Across the front of the two mast rails of a driverless stacker, a wall must carry the battery (28 kg), hydraulic power unit (16 kg) and electrics on its front. A moving mast passes 4 mm behind it. The rails' outer faces are at x = ±371, and the wall stands on a deck at z = 327. A sloping console meets it at z = 1290 at the sides and 1317 from x = 306 inward. Fixings at (x, z):
- power unit, M6: -343 and -193, at 535 and 615
- battery shelf, M6: -135, -45, 195 and 285, at 622
- control plate, M5: -328, 34 and 328, at 952 and 1160
- screen, M5: ±37.5, 1320

Drives and ducts need M4 threads. A 10 mm pipe passes at (-85, 350), four M16 cable glands sit near z = 355 to 395, and an M12 switch at (-185, 505). We need 300 a year.

With a mast moving 4 mm behind, no nut or screw head can stand on the back. So nearly everything screws into threads in the wall itself, from the front. That sets the thickness: 6 mm S235 gives an M6 screw one diameter of thread. The screen's two screws come from behind, and their holes are countersunk so that the heads lie flush.

One flat laser-cut blank, 742 wide, does the whole job with no bends. Its shoulders follow the console. The middle, 336 wide, rises to 1338 to back the screen's fixings. The pipe gets a 26 mm hole, which takes a grommet. The cable glands and the switch have their own fine threads. After cutting, the wall is tapped and countersunk, then welded in and coated with the chassis.

The part in CadQuery (millimetres):

```python
"""Bulkhead."""

import math
import cadquery as cq

OUTER_X = 371
OUTER_Y = 252
PUMP_X = -268
PUMP_Z = 545
MANIFOLD_HIGH = 60
PUMP_MOUNTS = (150, 80)
TEE = (120, 44, 36)
ELBOW_OUT = 25
FEED_X = -TEE[0] / 2 - ELBOW_OUT
FEED_Z = 350
MAST_SWITCH_AT = (-185, 505)
DECK_LOW = 307
DECK_T = 20
DECK_TOP = DECK_LOW + DECK_T
WALL_T = 6
WALL_Y = OUTER_Y - WALL_T
HOSE_WAY_D = 26
GLAND_THREAD, GLANDS = 16, [(84, 395), (-118, 395), (84, 355), (-136, 360)]  # both carriage cables, the lane scanner's and the height encoder's
WALL_CREST, WALL_CREST_Z = 168, 1338
CONSOLE_Z = 1195
CONSOLE_TILT = 17
CONSOLE_HIGH = 47
DESK_PLAN = (92, 900, 70, 306)
VESA = 75
HOLDER_SCREW_Z = 1320
BATTERY_X = 75
SHELF_Z = 654
SHELF_SCREWS = [(BATTERY_X + x, SHELF_Z - 32) for x in (-210, -120, 120, 210)]
PLATE_SCREWS = [(x, z) for x in (-328, 34, 328) for z in (952, 1160)]
EAR = 12
DUCT = (30, 100, 260)
DUCT_X = (341, -191)
DUCT_Z = 792
ON_WALL = {  # middle (x, z), size (across, up, deep), sockets (columns, rows)
    "Traction drive": ((238, 470), (92, 180, 55), (2, 5)), "Steering drive": ((326, 512), (60, 110, 40), (2, 4)),
    "Charge contactor": ((322, 388), (54, 66, 55), (2, 3)), "Pump drive": ((-122, 505), (80, 140, 45), (2, 4))}
CLEAR = {3: 3.4, 4: 4.5, 5: 5.5, 6: 6.6, 8: 9, 10: 11, 12: 13.5, 16: 17.5}
SIDES = (1, -1)


def tan(angle):
    return math.tan(math.radians(angle))


def grid_of(across, along):
    return [(sx * across / 2, sy * along / 2) for sx in SIDES for sy in SIDES]


def holes(d, points):
    return cq.Workplane("XZ").pushPoints(points).circle(d / 2).extrude(WALL_T)


def mirrored(half):
    """A whole outline from its +x half."""
    return [*half, *[(-x, z) for x, z in reversed(half)]]


def device_holes(name):
    wide, high, _ = ON_WALL[name][1]
    return [(x, y * (high + EAR) / 2) for x in ((-wide / 2 + 8, wide / 2 - 8) if wide > 85 else (0,)) for y in SIDES]


def device_seats(names):
    return [(ON_WALL[n][0][0] + u, ON_WALL[n][0][1] + v) for n in names for u, v in device_holes(n)]


def console_low(y):
    return CONSOLE_Z + y * tan(CONSOLE_TILT)


def pump_mounts():
    return [(PUMP_X + u, PUMP_Z + MANIFOLD_HIGH / 2 + v) for u, v in grid_of(*PUMP_MOUNTS)]


def duct_seats():
    return [(x, DUCT_Z + s * (DUCT[2] + EAR) / 2) for x in DUCT_X for s in SIDES]


desk = console_low(WALL_Y) + CONSOLE_HIGH
half = [(OUTER_X, DECK_TOP), (OUTER_X, desk - 27), (DESK_PLAN[3], desk), (WALL_CREST, desk), (WALL_CREST, WALL_CREST_Z)]
wall = (
    cq.Workplane("XZ")
    .polyline(mirrored(half)).close()
    .extrude(WALL_T)
    .edges("|Y").edges(">Z").fillet(4)
    .cut(holes(HOSE_WAY_D, [(FEED_X, FEED_Z)]))
    .cut(holes(GLAND_THREAD, GLANDS))  # M16 x 1.5
    .cut(holes(12, [MAST_SWITCH_AT]))  # M12 x 1
    .cut(holes(4, device_seats(ON_WALL) + duct_seats()))
    .cut(holes(5, PLATE_SCREWS))
    .cut(holes(6, pump_mounts() + SHELF_SCREWS))
)

# Holes for ISO 10642 heads.
wall = (
    wall.faces(">Y").workplane(origin=(0, 0, 0))
    .pushPoints([(s * VESA / 2, HOLDER_SCREW_Z) for s in SIDES])
    .cskHole(CLEAR[5], 2 * 1.12 * 5, 90)
)

result = wall
```
